A free wheel on a small indoor robot needs an axle that turns with it, 4,000 a year. All positions are from the outboard face of its bearing, which has a 3.05 mm bore and reaches 11.5 mm inboard. Outboard, the wheel's hub has a D-shaped bore from 0.8 to 10.0 mm, 3.05 mm across with its flat 1.03 mm off the axis, and ribs near its floor on a 2.8 mm circle that grip by being crushed; inboard, a bought collar of 3 mm bore with a set screw sits from 11.6 to 16.6 mm. The track pulls the wheel with up to 13 N at 10.3 mm outboard when stalled, and turns it at 130 rpm in use.

Every neighbour takes 3 mm, so the axle is bright 303 stainless bar used at its bought h9 size; the running surface needs no machining and won't rust. It is parted off at 26.5 mm, which reaches from the floor of the hub to 0.1 mm short of the collar's far end.

One milled flat, 0.5 mm deep, leaves 2.5 mm across and locks the wheel's angle. At 9.3 mm long it covers the whole D-bore yet stops 0.7 mm outside the bearing, so the bearing runs on full round bar.

The end of the flat is the weakest loaded section. There, 13 N × 9.6 mm over a section modulus of 2.0 mm³ gives about 62 MPa, well within this steel. Both ends have 0.3 mm chamfers, which start the axle into the bearing and let it press past the hub's ribs without shaving them.

The model, in build123d:

```python
"""Idler axle. z = 0 is the tip at the floor of the wheel's hub, 10 mm outboard of the bearing's outboard face; inboard is -z."""

from build123d import *

FROM_TOP = (Align.CENTER, Align.CENTER, Align.MAX)
SHAFT_D = 3
SHAFT_FLAT = 1
AXLE_L, AXLE_CHAMFER, HUB_FLAT_L = 26.5, 0.3, 9.3  # of bright bar 3 h9

with BuildPart() as axle:
    Cylinder(SHAFT_D / 2, AXLE_L, align=FROM_TOP)
    chamfer(axle.edges().filter_by(GeomType.CIRCLE), AXLE_CHAMFER)
    with Locations((SHAFT_FLAT + SHAFT_D / 2, 0, 0)):
        Box(SHAFT_D, SHAFT_D, HUB_FLAT_L, align=FROM_TOP, mode=Mode.SUBTRACT)

result = axle.part
```
